The short neck of a monitor stand turns on an upright swivel pin. This part hides its lower half and turns with it. Sizes are from the swivel axis and the neck's mid-height.

- It meets an upper cover at mid-height, with sides 65 mm apart.
- A steel plate that turns with it has its underside 22 mm down, with M3 threads 13 mm to each side of the axis.
- Disc springs of 16 mm, a nut and the pin's end hang from that plate, down to 29.5 mm.
- In front, a hood of 32 mm radius tilts about a level axis 29 mm ahead.
- Behind, a fixed flange spans 11.5 to 16 mm back and reaches 18.2 mm down. It is 54 mm wide at mid-height and 53.2 mm at its lower edge.
- The column's flat front is 17.5 mm back.
- Swivel: 10° each way, touching nothing.
- 50,000 are made a year.

Everything round this cover moves past it, so clearances set its shape. It is an ABS moulding with 2 mm walls, 34.7 mm deep, which leaves 3 mm under the pin's end.

The front edge is hollowed to a radius of 32.6 mm, 0.6 mm clear of the tilting hood.

The back comes to a shallow point, 16 mm behind the axis, with its shoulders at 8.5 mm. At 10° a shoulder swings back to 8.5 cos 10° + 32.5 sin 10° = 14 mm, clear of the column. With a flat back at 16 mm the corners would reach 21 mm and hit it.

The mouth for the fixed flange is 60 mm wide at mid-height, since at 10° the flange's corner stands 29.4 mm to the side. It is 19 mm high and narrows to 58.4 mm, for draft. The flange's lower corner stands 29 mm to the side, still inside it.

Two screw wells stand on the steel plate, each with a 2 mm floor and a 6 mm bore for an M3 pan head. They pass 0.5 mm outside the disc springs. All walls and wells run one way, so the mould needs no slide.

The model, in FreeCAD:

```python
"""Lower neck cover, drawn upside down: z points down from the neck's mid-height, y back from the swivel axis."""

import math

import FreeCAD as App
import Part
from FreeCAD import Vector

SIDES = (-1, 1)
WALL = 2
EDGE_R = 1.5
PLATE_T = 3
TILT_Y = 61
SWIVEL_Y = 90
ARM = SWIVEL_Y - TILT_Y
SPACER_L = 30.4
WASHER_T = 0.8
YOKE_T = 3
YOKE_IN = SPACER_L / 2 + PLATE_T + WASHER_T  # from mid-height to the steel plate's upper face; also the height of the flange's mouth
YOKE_OUT = YOKE_IN + YOKE_T
NECK_W, NECK_FRONT, NECK_SHOULDER, NECK_POINT = 65, -24, 8.5, 16
HOOD_R = 32
NECK_TOP = HOOD_R + 0.7 + WALL
NECK_BOSSES = [(s * 13, 0) for s in SIDES]


def mirrored(points):
    """A symmetric outline from its right half."""
    return [*points, *((-x, y) for x, y in reversed(points) if x)]


def polygon_face(points):
    return Part.Face(Part.makePolygon([*points, points[0]]))


def neck_back(side, inset, z):
    """The shoulder and the point of the neck's outline at z, with its sides moved in by inset."""
    slope = (NECK_POINT - NECK_SHOULDER) / (NECK_W / 2)
    x = NECK_W / 2 - inset
    point = NECK_POINT - inset * math.hypot(1, slope)
    return [Vector(side * x, point - slope * x, z), Vector(0, point, z)]


def neck_body(inset):
    """The neck's tapered block, reaching past NECK_FRONT."""
    height = NECK_TOP - inset
    top_inset = inset + height * math.tan(math.radians(0.6))
    length = NECK_POINT - NECK_FRONT + 10
    left, right = [
        polygon_face(
            [*neck_back(s, inset, 0), *reversed(neck_back(s, top_inset, height))]
        ).extrude(Vector(0, -length, 0))
        for s in SIDES
    ]
    body = left.fuse(right).removeSplitter()
    top_edges = [
        e for e in body.Edges
        if all(abs(v.Z - height) < 1e-5 for v in e.Vertexes) and e.CenterOfMass.y > NECK_FRONT
    ]
    return body.makeFillet(EDGE_R - inset / 2, top_edges)


def neck_room():
    """The hollow of a neck cover, with its mouths for the hood and for the fixed flange."""
    hood = Part.makeCylinder(
        NECK_TOP - WALL - 0.1, 2 * NECK_W, Vector(-NECK_W, -ARM, 0), Vector(1, 0, 0)
    )
    mouth = mirrored([(NECK_W / 2 - WALL - 0.5, 0), (NECK_W / 2 - WALL - 1.3, YOKE_IN)])
    stub = polygon_face([Vector(x, NECK_SHOULDER - 5, z) for x, z in mouth]).extrude(
        Vector(0, NECK_POINT, 0)
    )
    return neck_body(WALL).fuse(hood).fuse(stub)


def neck_shell():
    front = Part.makeBox(
        2 * NECK_W, 20, 2 * NECK_W, Vector(-NECK_W, NECK_FRONT - 20, -NECK_W)
    )
    return neck_body(0).cut(front).cut(neck_room())


def boss_cones(r1, r2, height, z):
    """An upright cone at each boss, standing on z."""
    return [Part.makeCone(r1, r2, height, Vector(x, y, z)) for x, y in NECK_BOSSES]


height = NECK_TOP - WALL - YOKE_OUT
screw_holes = [Part.makeCylinder(1.7, WALL, Vector(x, y, YOKE_OUT)) for x, y in NECK_BOSSES]

result = (
    neck_shell()
    .fuse(boss_cones(4.5, 4.7, height, YOKE_OUT))
    .cut(screw_holes)
    .cut(boss_cones(3, 3.2, height, YOKE_OUT + WALL))
    .removeSplitter()
)
Part.show(result)
```
